Job: carry the top end of a folding table leg under a wooden top, and let the leg swing 91 degrees to lie along the top.

Measured from the underside of the top:
- The pivot is an M6 x 45 bolt, lying across the table, 32 mm down.
- The leg is a 25 mm round tube with a 2.5 mm nylon saddle on each side, so 30 mm wide at the bolt. It runs 14 mm past the pivot.
- Two pilot holes for 4.8 mm screws lie 46 mm apart along the table, centred over the pivot. The screw heads are 9.1 mm across.

With a dog over one corner the leg presses up with about 710 N. The bracket at the other side of the table is then pulled down with about 210 N. The table is wiped down wet every day. Two per table, 12,000 a year.

The bolt should be held on both sides of the tube, so the bracket is a U that opens downwards. It is pressed from 2 mm S235 and powder coated after tumbling.

Inside, the cheeks are 30.5 mm apart, which leaves 0.5 mm for the coat and free turning. At 710 N each cheek bears 355 N on 6 x 2 mm, about 30 MPa. The 6.3 mm holes also leave room for the coat.

The cheeks are 32 mm wide and 53 mm deep, with 13 mm corners. Both ends of the U are open, so the leg can swing flat. The tube's end sweeps a radius of 18.8 mm round the bolt, and the web is 30 mm away.

The web runs out to a foot 66 mm long and 22 mm wide. This puts the screws outside the cheeks, where a driver reaches them. The pull of 210 N is then shared by two screws.

CAD program (CadQuery, mm):

```python
"""Left leg bracket."""

import cadquery as cq

SCREW_HOLE = 5.3
TUBE_D = 25
PIVOT_DROP = 32  # below the board
PIVOT_HOLE = 6.3
FORK_PLAY = 0.5
SADDLE_T = 2.5
SHEET_T, CHEEK_W, CHEEK_H, CHEEK_R = 2, 32, 53, 13
WEB_L, WEB_W, WEB_SCREWS = 66, 22, 46  # the leg bracket's foot
BRACKET_W = TUBE_D + 2 * (SADDLE_T + SHEET_T) + FORK_PLAY

inside = (
    cq.Workplane("XY", origin=(0, 0, -CHEEK_H))
    .box(CHEEK_W, BRACKET_W - 2 * SHEET_T, CHEEK_H - SHEET_T, centered=(True, True, False))
    .edges("|X and >Z")
    .fillet(SHEET_T)
)
pivot = (
    cq.Workplane("XZ")
    .center(0, -PIVOT_DROP)
    .circle(PIVOT_HOLE / 2)
    .extrude(BRACKET_W, both=True)
)
bracket = (
    cq.Workplane("XY", origin=(0, 0, -CHEEK_H))
    .box(CHEEK_W, BRACKET_W, CHEEK_H, centered=(True, True, False))
    .edges("|X and >Z")
    .fillet(2 * SHEET_T)
    .edges("|Y and <Z")
    .fillet(CHEEK_R)
    .cut(inside)
    .cut(pivot)
)

web = (
    cq.Workplane("XY")
    .rect(WEB_L, WEB_W)
    .extrude(-SHEET_T)
    .union(cq.Workplane("XY").rect(CHEEK_W, BRACKET_W - 4 * SHEET_T).extrude(-SHEET_T))
    .edges("|Z")
    .filter(lambda e: abs(e.Center().y) < WEB_W / 2 + 0.1)
    .fillet(SHEET_T / 2)
    .faces(">Z")
    .workplane(origin=(0, 0, 0))
    .rarray(WEB_SCREWS, 1, 2, 1)
    .hole(SCREW_HOLE)
)

result = bracket.union(web)
```
